- Front half of a two-part clamp that carries a bottle cage on a handlebar. Datum: the bar's axis.
- Bar: 25.4 mm diameter, metal, 40 mm free. The rear jaw slides on from the side, beside this part.
- Cage plate: a flat 1.7 mm web, its back 22 mm ahead, held by two M5 × 10 screws 6 mm above and 9 mm below.
- Rear jaw: its tongue stands up to 18.3 mm above, from 1.2 to about 6.8 mm behind, and its rear face leans back 8 degrees. Without a bar it moves 1.2 mm forward. Its shoulder rises to 16 mm, at 14.7 mm behind.
- The tongue pulls rearward with 2.2 kN.
- An M5 pinch screw, 19.5 mm below, enters from behind and pulls 2 kN. The jaw's lug ends 0.8 mm ahead.
- The cage's jolt turns the clamp with 2.4 N m.
- Rain, salt and shake.
- 100,000 a year.

The bar, tongue and pad all keep one outline along the bar, so I extrude this half in 6061-T6 and cut it 16 mm wide. Two such widths fit the free 40 mm while the jaw slides on.

The hook takes the largest load. Its roof is 7 mm thick: 2.2 kN acting 6 mm below its middle gives about 100 MPa of bending plus 20 MPa of pull. The pocket's roots have 1.5 mm radii, and the lip is undercut 8 degrees to match the tongue, so the pull draws them together.

Teeth 0.5 mm deep, with their tips on 25.4 mm, bite the bar against turning.

The pad is 25 mm high. Its two tapped holes run through into the bore; the screws use 8.3 mm and stop short of the bar. The lower lug is 7 mm thick, all of it threaded. All three holes are drilled from the pad's side.

CAD program (CadQuery, mm):

```python
"""Clamp body."""

from math import cos, pi, radians, sin, sqrt, tan
import cadquery as cq

web_x = -6.5
screw_d = 5
screws_z, screw_spacing = 54, 15
bar_d, bar_x, bar_z = 25.4, -28.5, 55.5
clamp_w, edge_r, root_r = 16, 0.4, 1.5
teeth, tooth_h = 52, 0.5
dome_x, dome_z, dome_r, dome_blend = -3.5, 14.5, 12, 7
pad_h, pad_blend = 25, 3  # the pad lies flat behind the web
split_x, hook_z, hook_w, hook_depth = 0, 19.5, 6.5, 4
hook_rake = 8
beak_z = 19
jaw_r = 17
lug_x, lug_z, lug_r, lug_tip_r = 2, -26.5, 2.5, 1
body_lug_t = 7
pinch_z = -19.5
pad_x, pad_z = web_x - bar_x, screws_z - bar_z
front_x = lug_x + body_lug_t
lip_z = hook_z - hook_depth
screw_offsets = (screw_spacing / 2, -screw_spacing / 2)


def corners(body, *points):
    """The edges across the clamp that stand at the given (x, z) points."""
    across = body.edges("|Y")
    return body.newObject([across.edges(cq.selectors.NearestToPointSelector((x, 0, z))).val() for x, z in points])


def lip_x(z):
    """The undercut face of the hook's lip, at height z."""
    return split_x - hook_w - (z - lip_z) * tan(radians(hook_rake))


def side():
    """Workplane on the clamp's side, to extrude across its width."""
    return cq.Workplane("XZ", origin=(0, clamp_w / 2, 0))


def toothed_bore():
    """Teeth along the bar, with their tips on the bar's diameter."""
    tips_and_roots = []
    for i in range(2 * teeth):
        r, a = bar_d / 2 + tooth_h * (i % 2), i * pi / teeth
        tips_and_roots.append((r * cos(a), r * sin(a)))
    return side().polyline(tips_and_roots).close().extrude(clamp_w)


def clamp_body():
    """Dome with its hook, pad for the plate, and lug."""
    top, bottom = pad_z + pad_h / 2, pad_z - pad_h / 2
    hook = [(split_x, hook_z), (lip_x(hook_z), hook_z), (lip_x(lip_z), lip_z), (-jaw_r, beak_z)]

    # centre of the blend between dome and pad, seen from the dome's centre
    reach = dome_r + dome_blend
    rise = top + dome_blend - dome_z
    run = sqrt(reach**2 - rise**2)
    blend_end = (dome_x + run * dome_r / reach, dome_z + rise * dome_r / reach)

    body = (
        side()
        .moveTo(lug_x, lug_z)
        .lineTo(front_x, lug_z)
        .lineTo(front_x, bottom)
        .lineTo(pad_x, bottom)
        .lineTo(pad_x, top)
        .lineTo(dome_x + run, top)
        .tangentArcPoint(blend_end, relative=False)
        .threePointArc((dome_x, dome_z + dome_r), (dome_x - dome_r, dome_z))
        .lineTo(dome_x - dome_r, 0)
        .lineTo(lug_x, 0)
        .close()
        .extrude(clamp_w)
    )
    jaw = side().polyline([(split_x, 0), *hook, (-jaw_r, 0)]).close().extrude(clamp_w)
    body = body.cut(jaw).cut(toothed_bore())

    body = corners(body, (front_x, bottom)).fillet(pad_blend)
    body = corners(body, (front_x, lug_z)).fillet(lug_r)
    body = corners(body, (lug_x, lug_z)).fillet(lug_tip_r)
    body = corners(body, *hook[:2]).fillet(root_r)
    return corners(body, *hook[2:], (pad_x, top), (pad_x, bottom)).fillet(edge_r)


result = (
    clamp_body()
    .copyWorkplane(cq.Workplane("YZ", origin=(pad_x, 0, 0)))
    .pushPoints([(0, pad_z + z) for z in screw_offsets] + [(0, pinch_z)])  # tapped: the pad's two through into the bore, the pinch screw's through the lug
    .hole(screw_d, pad_x)
)
```
